Four of these stand between a portable engine pump and the ground. The datum is the underside of the rail that each one is fixed to.
- The rail is a channel, open downward: 26 mm wide inside, 2 mm thick, with 2 mm inside corners. Its legs reach 8 mm below the datum and must stay 10 mm off the ground.
- An M8 bolt comes down through a 9 mm hole and ends 10 mm below the datum.
- Standing load 66 N; 800 N when the pump lands on one foot.
- The engine shakes it at 60 Hz, and the bolt must stay tight.
- It meets mud, oil and petrol, and must not pull off in mud.
- 80,000 a year.

Nitrile rubber stands oil and petrol and softens the landing. Rubber under a bolt creeps, though, and the bolt goes slack. So the foot is compression moulded over a bought M8 flange nut whose end is flush with the foot's top: the bolt clamps steel on steel. The nut's 18 mm flange is buried 8 mm down and traps the rubber above it against the rail, so mud can't pull the foot off.

At 20 mm tall, it keeps the rail's legs 12 mm off the ground. At 25 mm across, it has 0.5 mm either side in the channel, which stops it leaning. Its top edge is rounded 2 mm to clear the channel's corners.

Below the nut the hole widens to 9.6 mm at the sole, so it leaves the core pin easily, and it gives the bolt's end room. If the flange alone took a landing, the rubber under it would see about 4 MPa for a moment.

CAD program (CadQuery, mm):

```python
"""Foot. Moulded over a flange nut: the buried flange traps the rubber against the rail, and the bolt clamps steel on steel.

z = 0 is the sole, on the ground; the brief's datum, the rail's underside, is at z = FOOT_H = 20."""

from math import cos, radians, tan
import cadquery as cq

M8 = 8
M8_CLEAR = 9
M6 = 6
M5 = 5
FLANGE_HEADS = {M5: (8, 11.8, 5.4), M6: (10, 14.2, 6.6), M8: (13, 18, 8)}  # DIN 6921 and 6923: flats, flange, height
TUBE_D = 22
SIDE_Z = 23
RAIL_T = 2
RAIL_Z = SIDE_Z - TUBE_D / 2
FOOT_RAIL = (30, 10, ((0, 6), (5.5, 1), (5.5, 0)))  # the rail's width and height; the rest shapes its ends and isn't used here
FOOT_D, FOOT_H = 25, RAIL_Z + FOOT_RAIL[1] - RAIL_T
FOOT_NUT = (0, 0, FOOT_H - FLANGE_HEADS[M8][2])


def lean(length, angle):
    return abs(length) * tan(radians(angle))


def turned(*corners):
    """A solid of revolution about z from (radius, z) corners."""
    return cq.Workplane("XZ").polyline(corners).close().revolve(360, (0, 0, 0), (0, 1, 0))


def peg(d, z0, z1, draft=0):
    """A round peg, d across at z0, that narrows by its draft toward z1."""
    return turned((0, z0), (d / 2, z0), (d / 2 - lean(z1 - z0, draft), z1), (0, z1))


def hexagon(flats, z0, z1):
    return (
        cq.Workplane("XY", origin=(0, 0, z0))
        .polygon(6, flats / cos(radians(30)))
        .extrude(z1 - z0)
        .intersect(peg(flats - 0.4, z1, z0, -55))
    )


def flange_head(d):
    flats, flange, height = FLANGE_HEADS[d]
    return hexagon(flats, 1, height).union(
        turned((0, 0), (flange / 2, 0), (flange / 2, 1.2), (d / 2, 2.8), (0, 2.8))
    )


foot = (
    cq.Workplane("XZ")
    .moveTo(M8_CLEAR / 2 + 0.3, 0)
    .lineTo(FOOT_D / 2 - 1, 0)
    .tangentArcPoint((FOOT_D / 2, 1), relative=False)
    .lineTo(FOOT_D / 2, FOOT_H - RAIL_T)
    .tangentArcPoint((FOOT_D / 2 - RAIL_T, FOOT_H), relative=False)
    .lineTo(M8_CLEAR / 2, FOOT_H)
    .close()
    .revolve(360, (0, 0, 0), (0, 1, 0))
    .cut(flange_head(M8).translate(FOOT_NUT))
)

result = foot
```
